In a small gripper, each hardened pivot pin, 2.02 mm across, is held at both ends in aluminium cheeks, and this part sits between pin and cheek so that pins can be pressed out and renewed. Taking the floor of the cheek's outer recess as datum, the recess is 4.4 across and at least 1.3 deep, and a seat reamed 3.2 H7, with a 0.2 chamfer at its mouth, runs 2.85 inward to a slot where the jaw turns, which must stay clear. A knock on a jaw loads each one with about 200 N across its axis. The shop has no reamer under 2 mm and makes 12,000 of these a year.

A pin pressed straight into aluminium would loosen its hole at each change, so a steel bush takes that wear. It also spreads the load. Of the barrel's 2.75 length, 0.4 is taper and 0.2 lies in the seat's chamfer, so 2.15 bears: 200 / (3.22 x 2.15) = 29 MPa on the cheek.

The barrel is 3.22 js7, which is tight in a 3.2 H7 seat at both limits. It is 2.75 long and so ends 0.1 short of the slot. A flange, 4.1 across and 1 thick, stops it at the recess floor and stays at least 0.3 under the outer face.

The bore is reamed 2 mm, the smallest the shop can do, and the oversize pin makes the fit. A countersink of 2.7 leads the pin in, and a slim taper on the barrel leads the ring into its seat.

Free-cutting steel suits turning from bar; barrel and bore are cut in one chucking, so they run true. The ring is blackened.

The part in CadQuery (millimetres):

```python
"""Pivot ring."""

import cadquery as cq

SMALL_LEAD = 0.2  # chamfers at the bore's inner end and the flange's rim
BODY_T = 15
SLOT_W = 6.1  # the jaws run on its hard-anodised flanks
RECESS_D = 4.4
RECESS_DEPTH, RING_SEAT_D = 1.6, 3.2  # the seats are reamed H7, in line through both cheeks
PIN_HOLE = 2
RING_D, RING_T, RING_MOUTH = RECESS_D - 0.3, 1, 2.7
RING_Y = BODY_T / 2 - RECESS_DEPTH
BARREL_D, BARREL_L, BARREL_RAMP = RING_SEAT_D + 0.02, RING_Y - SLOT_W / 2 - 0.1, (0.1, 0.4)


def half_section(points):
    """The (radius, z) outline of a round piece or bore, to revolve about z."""
    return cq.Workplane("XZ").polyline(points).close()


bore, barrel, flange = PIN_HOLE / 2, BARREL_D / 2, RING_D / 2
ring = half_section([
    (bore + SMALL_LEAD, -BARREL_L), (barrel - BARREL_RAMP[0], -BARREL_L), (barrel, BARREL_RAMP[1] - BARREL_L), (barrel, 0),
    (flange, 0), (flange, RING_T - SMALL_LEAD), (flange - SMALL_LEAD, RING_T),
    (RING_MOUTH / 2, RING_T), (bore, RING_T - RING_MOUTH / 2 + bore), (bore, SMALL_LEAD - BARREL_L),
]).revolve(360, (0, 0, 0), (0, 1, 0))

result = ring
```
